Under the 2 mm top plate of an 800 mm mowing deck, one cross member must carry the engine's weight to the front lifting points and brace the side walls. 300 a year.

Datum: the plate's underside, on the centre line.

- Side walls: inner faces 822 mm apart, 3 mm thick, 108 mm deep.
- Lifting points: 690 mm apart, close to this member.
- Load: 0.6 kN midway between them, plus knocks on the walls from stones.
- The cutter's axis is 91 mm behind the member's rear face.
- Blade tips sweep a 400 mm radius, 98 to 103 mm below the datum. Keep at least 10 mm clear of them.
- Between 80 and 264 mm from the axis, other spinning parts rise to 52 mm below the datum.
- Wet clippings and grit. Permanent joints.

The spinning parts leave 52 mm under the plate, so the rib is 40 mm deep and passes 12 mm above them. In 5 mm S235 its section modulus is 5 × 40² / 6 = 1,333 mm³. The engine's load bends it by 600 × 690 / 4 = 103,500 N·mm, or 78 MPa, even without help from the plate.

The walls need support lower down, at the height where the blades throw stones. So each end turns down into a toe that reaches 101 mm below the plate. The toe is only 8 mm wide. Its inner corner lies 403 mm out and 91 mm ahead of the axis, 413 mm away, which clears the blade tips by 13 mm.

The corners between rib and toe are rounded, so no sharp notch starts a crack. One laser-cut outline gives all of this, and the flat piece welds to the plate and both walls.

The model, in OpenSCAD:

```openscad
// Deck rib. Carries the engine's weight out to the front lugs, and ties the side walls together

$fn = 96;

CUT_HEIGHT = 135;
DECK_Z = 240;
DECK_T = 2;
DECK_X = 414;
SIDE_T = 3;
SIDE_X = DECK_X - SIDE_T;
UNDER_DECK = DECK_Z - DECK_T;
DECK_RIB_T = 5;
DECK_RIB_H = 40;
RIB_TOE = 8;

function unit(v) = v / norm(v);

// The arc of radius r that rounds corner p, between its neighbours a and b.
function arc(a, p, b, r) =
    let (
        u = unit(a - p),
        v = unit(b - p),
        w = unit(u + v),
        half = acos(u * v) / 2,
        centre = p + w * r / sin(half),
        middle = atan2(-w.y, -w.x),
        sweep = sign(u.x * v.y - u.y * v.x) * (90 - half),
        steps = ceil($fn * (180 - 2 * half) / 360)
    )
    [for (i = [0:steps])
        let (angle = middle + sweep * (1 - 2 * i / steps))
        centre + r * [cos(angle), sin(angle)]];

function xy(p) = [p.x, p.y];

// An outline through [x, y, corner radius], where radius 0 is a sharp corner.
module rounded_polygon(points) {
    n = len(points);
    polygon([for (i = [0:n - 1])
        let (p = points[i])
        each p[2] > 0
            ? arc(xy(points[(i + n - 1) % n]), xy(p), xy(points[(i + 1) % n]), p[2])
            : [xy(p)]]);
}

// The whole outline from its right half.
function mirrored(half) =
    concat(half, [for (i = [len(half) - 1:-1:0]) [-half[i].x, half[i].y, half[i][2]]]);

TOE_Z = CUT_HEIGHT + 2 - UNDER_DECK;
RIB_END = [
    [SIDE_X - 66, -DECK_RIB_H, 20],
    [SIDE_X - RIB_TOE, TOE_Z + 13, 10],
    [SIDE_X - RIB_TOE, TOE_Z, 0],
    [SIDE_X, TOE_Z, 0],
    [SIDE_X, 0, 0]
];

linear_extrude(DECK_RIB_T)
    rounded_polygon(mirrored(RIB_END));
```
